- Tube that carries a loudspeaker's coil in a magnetic gap and passes its force to cone and dome.
- Datum: rear face of the gap plate, z = 0, forward positive.
- Gap: plate from z = 0 to 4 with a 23 mm bore; a copper-clad pole of 20.88 mm inside, ending at z = 5.4.
- Winding: z = -1 to 5, 0.3 mm thick, on 0.02 mm of glue.
- A glued collar for cone and spider: z = 10.7 to 18.9. The dome's skirt sits in front of it, 0.8 mm high.
- Moves 2 mm each way, with at least 0.25 mm free inside and outside.
- Peak force 6.7 N; the coil gives off about 5 W.
- Air trapped under the dome must get out.
- As light as possible. 5,000 a year.

Between pole and plate there is 1.06 mm of radial room. Winding and two clearances of 0.25 mm take 0.8 mm, so bobbin and glue may have 0.26 mm. I use 0.1 mm plus 0.02 mm and give the rest to clearance: 0.31 mm inside, 0.33 mm outside.

The material is phenolic laminate, glass cloth in resin. It bears heat and, unlike metal foil, carries no eddy currents that would brake the coil. A strip is wrapped on a mandrel to a 21.5 mm bore, with a 0.4 mm open seam.

It is 22.7 mm long, from 2 mm behind the winding to the top of the dome's skirt.

Six 3 mm vents lie between pole end and collar and give 42 mm² for the air. Even through them, 6.7 N on 4.9 mm² of wall is only 1.4 MPa.

The model, in FreeCAD:

```python
"""Bobbin. Here z = 0 is the tube's rear end, which lies at z = -3 from the brief's datum; forward is positive in both."""

import FreeCAD as App
import Part
from FreeCAD import Vector

MAGNET_T = 15
PLATE_T = 4
BACK_T = 6
LAND_Z = 29
BOBBIN_BORE, BOBBIN_T, BOBBIN_TAIL, SEAM = 21.5, 0.1, 2, 0.4
VENTS, VENT_D = 6, 3  # in the bobbin, for the air under the dust cap
WIRE = 0.15
TURNS = 40
COLLAR_H = 8.2
RING_T = 2
DOME_H, SKIRT_H, DOME_SUNK = 9, 0.8, 2.3
PLATE_Z = BACK_T + MAGNET_T
FRAME_Z = PLATE_Z + PLATE_T
CONE_Z = FRAME_Z + LAND_Z - RING_T
CAP_Z = CONE_Z - DOME_SUNK - DOME_H
WINDING_H = TURNS * WIRE
WINDING_Z = PLATE_Z + (PLATE_T - WINDING_H) / 2
BOBBIN_Z = WINDING_Z - BOBBIN_TAIL
BOBBIN_H = CAP_Z - BOBBIN_Z
COLLAR_Z = CAP_Z - SKIRT_H - COLLAR_H
VENT_H = COLLAR_Z - BOBBIN_Z - 0.7 * VENT_D


def wrap(radius, thickness, height):
    """A strip rolled into a tube, with its seam toward -x."""
    seam = Part.makeBox(radius, SEAM, height, Vector(-1.5 * radius, -SEAM / 2, 0))
    outer = Part.makeCylinder(radius + thickness, height)
    inner = Part.makeCylinder(radius, height)
    return outer.cut(inner).cut(seam)


tube = wrap(BOBBIN_BORE / 2, BOBBIN_T, BOBBIN_H)
vent = Part.makeCylinder(
    VENT_D / 2,
    VENT_D,
    Vector(BOBBIN_BORE / 2 - VENT_D / 2, 0, VENT_H),
    Vector(1, 0, 0),
)
vents = [
    vent.rotated(Vector(0, 0, 0), Vector(0, 0, 1), (i + 0.5) * 360 / VENTS)
    for i in range(VENTS)
]
bobbin = tube.cut(vents)

result = bobbin
Part.show(result)
```
